Across a robot's hull runs a shaft that swings two lifting bars together. From its middle, bearings of 10 mm bore lie at 90 to 95 mm on each side and lip seals for 10 mm at 97 to 102 mm. A gear with a 10 mm bore sits at 72 to 90 mm on the left; its teeth, on a 40 mm pitch circle, lie at 81 to 89 mm. The bars' hubs grip from 129 to 156 mm on both sides, and the bars themselves stand at 161 mm. Gear and hubs use 3 mm parallel keys. The drive can give 13 N m, which one bar may take alone as 87 N at a 150 mm lever. End play should be about 0.4 mm, and the shaft must come out to either side. Mud reaches the seals. One a year.

Coming out to either side rules out shoulders, so the shaft has one diameter for all its 312 mm. Two circlip grooves locate it instead, one behind the gear and one inside the right bearing, which leaves the 0.4 mm of play.

The worst sections are the 9.6 mm groove by the right bearing and the gear's key seat. With 13 N m of torque and about 6 N m of bending, the combined stress in the groove is some 150 MPa before any notch effect. At the key seat the gear's teeth add their push of 650 N, 7.5 mm from the middle of the left bearing. When the left bar takes the whole load, bending there reaches about 10.5 N m, and the stress some 185 MPa, again before any notch effect. 7075-T6 yields near 500 MPa and weighs about a third of steel.

The shaft is turned, its three key seats are milled 1.8 mm deep, and it is ground in one pass to 9.96 mm. Hard anodising brings it to 9.985 mm and gives the seals a hard surface to run on. The hub keys are 25 mm long and the gear's 14 mm. The price of aluminium is twist: about 6° to the far bar at 13 N m.

CAD program (CadQuery, mm):

```python
"""Bar shaft."""

import cadquery as cq

HARD_COAT = 0.025  # hard anodising; half of it grows outward
HULL_HALF = 102
PLATE_T = 12
INNER_HALF = HULL_HALF - PLATE_T
BAR_SET_SCREWS = (31, 45)
BAR_HUB_X, BAR_HUB_L = HULL_HALF + 1, 56
BAR_HUB_RECESS = (23, 3)
BAR_BEARING = (10, 19, 5)
BAR_GEAR_L = 18
BAR_COLLAR_D = 12.5
KEY_W = 3
KEY_SEAT = 1.8
HUB_KEY_L = 25
GEAR_KEY_L = 14
CIRCLIP_GROOVE, CIRCLIP_T, BAR_END_PLAY = (9.6, 1.1), 1, 0.4  # circlip DIN 471 for 10


BAR_JOURNAL_D = BAR_BEARING[0] - 0.015
BAR_SHAFT_D, BAR_SHAFT_END = BAR_JOURNAL_D - HARD_COAT, BAR_HUB_X + BAR_HUB_L - BAR_HUB_RECESS[1]  # the seals run on its coat
KEY_FLOOR = BAR_BEARING[0] / 2 - KEY_SEAT
BAR_GEAR_X, HUB_KEY_X = INNER_HALF - BAR_GEAR_L, BAR_HUB_X + sum(BAR_SET_SCREWS) / 2 + 1
GEAR_KEY_X = BAR_GEAR_X + BAR_GEAR_L / 2
KEY_SEATS = [(-HUB_KEY_X, HUB_KEY_L), (GEAR_KEY_X, GEAR_KEY_L), (HUB_KEY_X, HUB_KEY_L)]  # middle and length
CIRCLIP_X = (BAR_GEAR_X - CIRCLIP_T, BAR_END_PLAY - INNER_HALF)  # one lies behind the gear, the other inside the right bearing
CIRCLIP_GROOVES = [(z + (CIRCLIP_T - CIRCLIP_GROOVE[1]) / 2, z + (CIRCLIP_T + CIRCLIP_GROOVE[1]) / 2) for z in CIRCLIP_X]


def bar_shaft_blank(stock=0):
    """With so much stock a side for grinding."""
    d, lead = BAR_SHAFT_D + 2 * stock, 1 + stock
    blank = cq.Workplane("XY").circle(d / 2).extrude(BAR_SHAFT_END, both=True).faces("<Z or >Z").edges().chamfer(lead)
    for near, far in CIRCLIP_GROOVES:
        groove = (
            cq.Workplane("XY", origin=(0, 0, near))
            .circle(BAR_COLLAR_D / 2)
            .circle(CIRCLIP_GROOVE[0] / 2)
            .extrude(far - near)
        )
        blank = blank.cut(groove)
    return blank


def make_bar_shaft():
    """Origin in its middle. It has one diameter, so that it slides out of the hull to either side."""
    shaft = bar_shaft_blank()
    for z, length in KEY_SEATS:
        shaft = shaft.cut(cq.Workplane("YZ", origin=(KEY_FLOOR, 0, z)).slot2D(length, KEY_W, 90).extrude(KEY_W))
    return shaft


result = make_bar_shaft()
```
